Two round 6 mm cables enter a tilting machine head from below through a window in its floor, and this piece closes that window and holds them against a tug. The window is 46 wide and 54 long with 8 mm corners; from its centre, M3 threads lie 31 left and 27 right, 47 in front and 27 behind, the head's sides are 38 left and 34 right, and its rear end is 39 behind. The cables come in 4 right and 2 in front, and 8 right and 17 behind, each in a snap-in strain relief that wants a 12 mm hole with flats 10.8 apart and a wall of 0.8 to 2.4 mm; dry rooms, wiped now and then, 100 a year.

The strain reliefs snap only into a thin wall, while countersunk screws need a thick one. So the hatch is 4.5 mm thick with a pocket, milled from black acetal sheet, which needs no finish and has no hard edge to cut a cable.

The pocket copies the window, 46 × 54 mm with 8 mm corners, and leaves a floor of 2.2 mm. The reliefs grip 2.4 mm at most, and milling holds the floor to ±0.1 mm: at a plain 2.4 mm some floors would come out up to 0.1 mm too thick for them to snap in, while 2.2 mm stays between 2.1 and 2.3 mm. Both holes have their flats, so the reliefs cannot turn when the head tilts and the cables twist. The rim round the pocket stays at full depth, where the four M3 heads sink flush. At 68 × 92 mm the hatch covers all four threads and stays 2 mm inside the head's sides.

The model, in build123d:

```python
"""Hatch. Closes the window in the head's floor and lets the two cables in.

x runs to the right from the head's middle, y from the head's nose to its rear end; the window's centre is at (2, 296).
z = 0 is the hatch's outer face, which looks down; the pocket opens upward, to the window.
"""

from build123d import *

CLEAR = {2: 2.4, 2.5: 2.9, 3: 3.4, 4: 4.5, 5: 5.5, 6: 6.6, 8: 9}
SINK = 2.24  # head of an ISO 10642 screw, in thread diameters
HEAD_L = 335
SPINE_WINDOW, WINDOW_R, SPINE_WINDOW_AT = (46, 54), 8, (2, 296)
HATCH_W, HATCH_FROM, HATCH_T, HATCH_FLOOR = 68, 243, 4.5, 2.2  # the floor, good to 0.1, stays under the 2.4 that the strain reliefs grip
HATCH_SCREWS = [(x, y) for x in (-29, 29) for y in (249, 323)]
BUSHINGS_AT = [(6, 294), (10, 313)]


def mouth(at, outward):
    """The place of a hole or screw: z points out of the material."""
    return Plane(at, z_dir=outward).location


BUSHING_HOLE = 12  # panel hole, diameter
BUSHING_FLATS = 10.8  # panel hole, across its two flats

with BuildPart() as hatch:
    with BuildSketch():
        with Locations((0, (HATCH_FROM + HEAD_L) / 2)):
            RectangleRounded(HATCH_W, HEAD_L - HATCH_FROM, 2)
    extrude(amount=HATCH_T)
    with BuildSketch(Plane.XY.offset(HATCH_FLOOR)):
        with Locations(SPINE_WINDOW_AT):
            RectangleRounded(*SPINE_WINDOW, WINDOW_R)
    extrude(amount=HATCH_T, mode=Mode.SUBTRACT)
    for at in BUSHINGS_AT:
        with BuildSketch():
            with Locations(at):
                Circle(BUSHING_HOLE / 2)
                Rectangle(2 * BUSHING_HOLE, BUSHING_FLATS, mode=Mode.INTERSECT)
        extrude(amount=HATCH_FLOOR, mode=Mode.SUBTRACT)
    with Locations(*[mouth((x, y, 0), (0, 0, -1)) for x, y in HATCH_SCREWS]):
        CounterSinkHole(CLEAR[3] / 2, SINK * 3 / 2, counter_sink_angle=90)

result = hatch.part
```
